Two of these uprights, one turned half round, form the ends of a stand over a robot's battery and carry an 8 kg camera unit whose centre is 200 mm above the stand, through shocks of 3 g; two side plates join them and take lengthwise shear. From the middle of the base plate's top, an upright stands at y 100 mm on M5 threads at (±60, 116) and meets a deck plate at z 209 with M5 screws at (±68, 80), where a screw head hangs down at (0, 70). The side plates need M4 threads at x ±71, z 24, 120 and 188; one drawing must serve both ends, so it also takes M4 fixings for electronics at x ±70, z 88; ±61, z 150; and −70, −18, 7 and 69, z 62. It stays dry inside the body, and 200 are needed a year.

The base screws lie outside the upright and the deck screws inside, which suggests a Z: foot outward, top flange inward. It is laser-cut from 3 mm 5052, 160 mm wide, with two bends and no welding.

At 3 g the camera unit's weight puts 118 N on each upright, and the same shock lengthwise, 235 N at 409 mm above the base, adds 415 N over the 232 mm between the two feet's screws. The 533 N acts about 18 mm from the foot's screws and bends the 160 × 3 mm section at some 40 MPa, well under the alloy's yield.

The top flange is notched in the middle to clear the hanging screw head. Threads would be thin in 3 mm sheet, so the holes are sized for clinch nuts: two M5 above and fourteen M4 in the upright, filled only where that end needs them. Cutting both ends' holes in every piece costs seconds and saves a second drawing.

The model, in CadQuery:

```python
"""Pedestal."""

import cadquery as cq

CLEAR = {2.5: 2.9, 3: 3.4, 4: 4.5, 5: 5.5, 6: 6.6}
CLINCH_HOLE = {4: 5.4, 5: 6.4}
BOTH = (-1, 1)


def corners(x, y):
    return [(i * x, j * y) for j in BOTH for i in BOTH]


DECK_Z, DECK_T = 525, 4
DECK_SCREWS = corners(68, 80)
PLATE_Z = 312
FRAME_T = 3
PEDESTAL_HALF, PEDESTAL_Z = (80, 100), DECK_Z - DECK_T - PLATE_Z
PEDESTAL_SCREWS = corners(60, 116)
WEB_SCREWS = [(s * 71, z) for s in BOTH for z in (24, 120, 188)]
UNITS = {"Computer": (128, 110, 48, 6, 2), "Router": (110, 70, 28, 7, 1), "Contactor": (40, 40, 42, 2, 2), "Fuse block": (50, 54, 32, 2, 2)}
ON_PEDESTAL = {"Computer": (0, 88, 1), "Router": (0, 150, -1), "Contactor": (44, 62, -1), "Fuse block": (-38, 62, -1)}  # x, z, front or rear leg
EAR = 6


def ears(name, x=0, y=0):
    reach = UNITS[name][0] / 2 + EAR
    return [(x + s * reach, y) for s in BOTH]


def pedestal_nuts(*ends):
    """Front (1) and rear (-1) pedestal are the same piece, with the holes of both."""
    return [(s * u, v) for name, (x, z, s) in ON_PEDESTAL.items() for u, v in ears(name, x, z) if s in ends]


(half, y), t = PEDESTAL_HALF, FRAME_T
low, high = 2 * t, PEDESTAL_Z - 2 * t
foot, top = y + t, y - 2 * t  # where the bends end and the flanges begin

# Bent sheet, seen from the side; the inner bend radius is one thickness
pedestal = (
    cq.Workplane("YZ")
    .moveTo(foot + 22, 0)
    .lineTo(foot, 0)
    .tangentArcPoint((y - t, low), relative=False)
    .lineTo(y - t, high)
    .tangentArcPoint((top, PEDESTAL_Z - t), relative=False)
    .lineTo(top - 24, PEDESTAL_Z - t)
    .lineTo(top - 24, PEDESTAL_Z)
    .lineTo(top, PEDESTAL_Z)
    .tangentArcPoint((y, high), relative=False)
    .lineTo(y, low)
    .tangentArcPoint((foot, t), relative=False)
    .lineTo(foot + 22, t)
    .close()
    .extrude(half, both=True)
)

# Notch in the top flange
notch = (
    cq.Workplane("XY")
    .polyline([(20, top - 24), (12, top - 14), (-12, top - 14), (-20, top - 24)])
    .close()
    .extrude(PEDESTAL_Z)
)

# Screw holes in the flanges, clinch nut holes in the top flange and the web
foot_holes = cq.Workplane("XY").pushPoints(PEDESTAL_SCREWS).circle(CLEAR[5] / 2).extrude(t)
deck_holes = (
    cq.Workplane("XY", origin=(0, 0, PEDESTAL_Z - t))
    .pushPoints(DECK_SCREWS)
    .circle(CLINCH_HOLE[5] / 2)
    .extrude(t)
)
web_holes = (
    cq.Workplane("XZ", origin=(0, y, 0))
    .pushPoints(pedestal_nuts(*BOTH) + WEB_SCREWS)
    .circle(CLINCH_HOLE[4] / 2)
    .extrude(t)
)

result = pedestal.cut(notch).cut(foot_holes).cut(deck_holes).cut(web_holes)
```
